We need the cover of a lit keyboard switch, 20 million a year. Take heights from the pin tips, x right, y rear.

It sits on the nylon base at z 8.9. The base has side recesses at x ±5.8, 11.0 mm wide, each with two catches at y ±2.35. These are 1.7 wide and reach x ±6.25, with undersides rising from z 6.49 at the root to 6.65 at the tip. All below z 8.0 must pass a 14.0 mm square hole. Two guide posts, 9.9 mm across the pair and 3.7 wide at z 8.9, narrow upward by 0.6 degrees a side and rise to z 12.2.

A plunger slides through the top: 7.1 × 5.5 mm at z 10.85, narrowing upward by 0.6 degrees a side. Its rails, 8.6 mm across, must stop at z 13.3 and may pull up with 20 N. Contact leaves behind it reach y 4.6 and z 11.7 inside the cover. Just below z 8.9 they spread to y 5.2 and from x -4.7 to 4.6, and there the cover must keep them from being pushed up.

Light rises at y -5.08, where an LED 2 deep, 3 wide and 4 high may stand instead.

Light and a snap fit together point to clear polycarbonate, injection moulded. Walls near 1 mm let it fill; the one behind the lamp thins to 0.6 mm, in a hollow 2 mm wide for a round LED.

- **Stop:** the roof is 1.0 mm thick, with its underside at z 13.3. The rails meet it there.
- **Guiding:** ribs and lands stand 0.075 mm from the plunger on all four sides and follow its draft. The rear ribs start at z 11.8, above the leaves.
- **Location:** a 10.0 × 3.8 mm pocket with a flared mouth finds the guide posts.
- **Latches:** each is 1.05 mm thick and 10.7 wide at its root, with two windows whose sills overlap the catches by 0.32 mm. Outside they measure 13.9 mm, to pass the square hole. The windows open upward through the rim, so tongues of the mould's cavity form them without slides.
- **Light:** a bay open to the front, with its floor at z 10.0, takes the LED. A 6.6 × 1.4 mm slot in that floor passes light or leads.

The part in FreeCAD (millimetres):

```python
"""Top housing."""

from math import radians, tan

import FreeCAD as App
import Part
from FreeCAD import Vector

DRAFT, CORNER_R = 0.6, 0.3
LEAD, LEAD_ANGLE = 0.25, 25  # lead-ins that find each other as the cover is closed
SEAM_Z, RIM_Z, CEILING_Z, ROOF_Z = 8.9, 10.3, 13.3, 14.3
RECESS_X = 5.8
CATCH_Y = 2.35
CATCH_X = 6.25
CATCH_Z = 6.65
CATCH_DRAW = 0.16  # the latches just meet a sloping underside, which draws the cover down as the nylon swells
RIM, RIM_R, RIM_TAPER = 13.9, 1.2, 8
TOWER_FOOT, TOWER_TOP, TOWER_TOP_Y, TOWER_R, EDGE_R = (10.5, 13.7), (9.8, 10.7), 0.55, 0.6, 0.3
BULGE_FOOT, BULGE_SHOULDER, BULGE_TOP, BULGE_Z = (11.7, 5.9), (11.6, 5.8), (10.2, 5.7), 13.8
SPINE_FOOT, SPINE_TOP, SPINE_Z = (13.2, 2.6), (11.4, 2.5), 12.3
LATCH_W, LATCH_Z, LATCH_R, LATCH_KNEE_Z, LATCH_BEVEL = 10.7, 4.6, 0.8, 5.9, 0.25
LATCH_T = 1.05  # polycarbonate fills from 1 mm
LATCH_LEAD = (0.4, 0.8)  # inside its tip
WINDOW_W, WINDOW_X, RIM_NOTCH = 2.0, RIM / 2 - LATCH_T, 0.45
SILL_Z = CATCH_Z - CATCH_DRAW * (CATCH_X - WINDOW_X) / (CATCH_X - RECESS_X)
ROOM_FRONT, ROOM_FOOT, ROOM_TOP = -2.95, (8.2, 8.5), (7.7, 7.5)
POCKET = (10.0, 3.8)  # locates the cover on the guides
OPENING = (7.5, 5.8)
BAY_W, BAY_Y, BAY_Z = 7.9, -3.95, 10.0  # cheeks, wall and sill thick enough to fill
LAMP_Y, LAMP_D = -5.08, 3.1  # takes a 2 x 3 x 4 LED at its standard place, or a 3 mm one in a hollow of the wall
LAMP_SLOT = (6.6, 1.4)  # leaves a 1 mm sill
RIB_X, RIB_W, RIB_OUT = 1.65, 0.6, -4.05
LAND_W, REAR_RIB_W, REAR_RIB_Z, STEM_PLAY = 4.8, 1.1, 11.8, 0.075  # ribs and lands guide the stem on all four sides
STEM_W = 7.1
STEM_D = 5.5
STEM_R = 0.3
STEM_Z = 10.85


def lean(height, angle=DRAFT):
    """What a drafted face gains over a height."""
    return height * tan(radians(angle))


def section(z, size, radius=0, center=(0, 0)):
    """A level rectangle, with rounded corners if a radius is given."""
    x, y = size[0] / 2 - radius, size[1] / 2 - radius
    corners = [
        Vector(center[0] + i * x, center[1] + j * y, z)
        for i, j in ((1, 1), (-1, 1), (-1, -1), (1, -1))
    ]
    if not radius:
        return Part.makePolygon(corners + corners[:1])
    arcs = [
        Part.makeCircle(radius, corner, Vector(0, 0, 1), 90 * i, 90 * (i + 1))
        for i, corner in enumerate(corners)
    ]
    edges = []
    for arc, following in zip(arcs, arcs[1:] + arcs[:1]):
        edges += [arc, Part.makeLine(arc.Vertexes[-1].Point, following.Vertexes[0].Point)]
    return Part.Wire(edges)


def loft(*sections):
    """A solid with straight flanks through the sections."""
    return Part.makeLoft(list(sections), True, True)


def tapered(z, size, height, angle, radius=0, center=(0, 0)):
    """A block that narrows upward on all sides."""
    inset = lean(height, angle)
    top = (size[0] - 2 * inset, size[1] - 2 * inset)
    return loft(
        section(z, size, radius, center),
        section(z + height, top, radius - inset if radius else 0, center),
    )


def prism(points, direction):
    """A solid swept from a closed outline."""
    return Part.Face(Part.makePolygon(points + points[:1])).extrude(direction)


def top_edges(shape):
    """The edges around the highest face."""
    return max(shape.Faces, key=lambda face: face.CenterOfMass.z).Edges


def latch_windows():
    """Four windows, open upward through the rim."""
    windows = []
    for z, y, width in (
        (SILL_Z, CATCH_Y, WINDOW_W),
        (SEAM_Z, CATCH_Y + RIM_NOTCH, WINDOW_W + 2 * lean(SEAM_Z - SILL_Z)),
    ):
        grow = 2 * lean(RIM_Z - z)
        for i, j in ((1, 1), (-1, 1), (-1, -1), (1, -1)):
            center = (i * (WINDOW_X + WINDOW_W / 2), j * y)
            windows.append(loft(
                section(z, (width, WINDOW_W), center=center),
                section(RIM_Z, (width + grow, WINDOW_W + grow), center=center),
            ))
    return windows[0].multiFuse(windows[1:])


def cover_room():
    """The inside of the cover: room for stem and leaves, stem opening, guide ribs, pockets for the guides."""
    room = loft(*[
        section(z, size, CORNER_R, (0, ROOM_FRONT + lean(z - SEAM_Z) + size[1] / 2))
        for z, size in ((SEAM_Z, ROOM_FOOT), (CEILING_Z, ROOM_TOP))
    ])
    opening = Part.Face(section(CEILING_Z, OPENING, STEM_R)).extrude(Vector(0, 0, ROOF_Z - CEILING_Z))
    room = room.fuse(opening)

    # Side lands and front ribs run the whole height; the rear ribs end above the leaves
    height = ROOF_Z - SEAM_Z
    room = room.cut(Part.makeBox(RIM, LAND_W, height, Vector(-RIM / 2, -LAND_W / 2, SEAM_Z)))
    for x in (-RIB_X, RIB_X):
        front_rib = Part.makeBox(RIB_W, RIM, height, Vector(x - RIB_W / 2, -RIM, SEAM_Z))
        rear_rib = prism(
            [Vector(x - REAR_RIB_W / 2, y, z) for y, z in (
                (STEM_D / 2, ROOF_Z), (STEM_D / 2, REAR_RIB_Z + 2 * LEAD), (STEM_D / 2 + 2 * LEAD, REAR_RIB_Z),
                (RIM / 2, REAR_RIB_Z), (RIM / 2, ROOF_Z),
            )],
            Vector(REAR_RIB_W, 0, 0),
        )
        room = room.cut(front_rib).cut(rear_rib)
    stem = []
    for z, flare in ((SEAM_Z, LEAD), (SEAM_Z + 3 * LEAD, 0), (ROOF_Z, 0)):
        grow = 2 * (STEM_PLAY + lean(STEM_Z - z) + flare)
        stem.append(section(z, (STEM_W + grow, STEM_D + grow)))
    room = room.fuse(loft(*stem))

    pocket = tapered(SEAM_Z, POCKET, CEILING_Z - SEAM_Z, DRAFT)
    lead_in = tapered(SEAM_Z, (POCKET[0] + 2 * LEAD, POCKET[1] + 2 * LEAD), 3 * LEAD, LEAD_ANGLE)
    return room.fuse(pocket).fuse(lead_in).removeSplitter()


# Tapered tower on a low rim
tower = loft(
    section(SEAM_Z, TOWER_FOOT, TOWER_R),
    section(ROOF_Z, TOWER_TOP, TOWER_R, (0, TOWER_TOP_Y)),
)
tower = tower.makeFillet(EDGE_R, top_edges(tower))
rim = tapered(SEAM_Z, (RIM, RIM), RIM_Z - SEAM_Z, RIM_TAPER, RIM_R)
rim = rim.makeFillet(EDGE_R / 2, top_edges(rim))

# Bulges over the guides, and the spines that run down into the latches
bulges = loft(section(SEAM_Z, BULGE_FOOT), section(BULGE_Z, BULGE_SHOULDER), section(ROOF_Z, BULGE_TOP))
spines = loft(section(RIM_Z, SPINE_FOOT), section(SPINE_Z, SPINE_TOP))

# Latches with two windows each
outer, drop = RIM / 2, SEAM_Z - LATCH_Z
latch = prism(
    [Vector(x, -LATCH_W / 2, z) for x, z in (
        (WINDOW_X, SEAM_Z), (WINDOW_X + lean(drop), LATCH_Z + LATCH_LEAD[1]),
        (WINDOW_X + LATCH_LEAD[0], LATCH_Z), (outer - LATCH_BEVEL, LATCH_Z),
        (outer - lean(SEAM_Z - LATCH_KNEE_Z), LATCH_KNEE_Z), (outer, SEAM_Z),
    )],
    Vector(0, LATCH_W, 0),
)
outline = prism(
    [Vector(-RIM, y, z) for y, z in (
        (-LATCH_W / 2, SEAM_Z), (-LATCH_W / 2 + lean(drop), LATCH_Z),
        (LATCH_W / 2 - lean(drop), LATCH_Z), (LATCH_W / 2, SEAM_Z),
    )],
    Vector(2 * RIM, 0, 0),
)
bottom = min(outline.Faces, key=lambda face: face.CenterOfMass.z)
outline = outline.makeFillet(
    LATCH_R,
    [edge for edge in bottom.Edges if abs(edge.tangentAt(edge.FirstParameter).x) > 0.9],
)
latch = latch.common(outline)
cover = (
    tower.fuse(rim)
    .fuse(bulges)
    .fuse(spines)
    .fuse(latch)
    .fuse(latch.mirror(Vector(0, 0, 0), Vector(1, 0, 0)))
    .removeSplitter()
    .cut(latch_windows())
    .cut(cover_room())
)

# Lamp bay with its slot, and two ribs on its wall
bay_grow = lean(ROOF_Z - BAY_Z)
bay_center = (0, BAY_Y - BAY_W / 2)
bay = loft(
    section(BAY_Z, (BAY_W, BAY_W), CORNER_R, bay_center),
    section(ROOF_Z, (BAY_W + 2 * bay_grow, BAY_W + 2 * bay_grow), CORNER_R + bay_grow, bay_center),
)
lamp = Part.makeCone(LAMP_D / 2, LAMP_D / 2 + bay_grow, ROOF_Z - BAY_Z, Vector(0, LAMP_Y, BAY_Z))
slot = Part.Face(section(SEAM_Z, LAMP_SLOT, EDGE_R, (0, LAMP_Y))).extrude(Vector(0, 0, BAY_Z - SEAM_Z))
ribs = [
    tapered(BAY_Z, (RIB_W, 2 * (BAY_Y - RIB_OUT)), ROOF_Z - BAY_Z, DRAFT, center=(x, BAY_Y))
    for x in (-RIB_X, RIB_X)
]

result = cover.cut(bay).cut(lamp).cut(slot).multiFuse(ribs).removeSplitter()
Part.show(result)
```
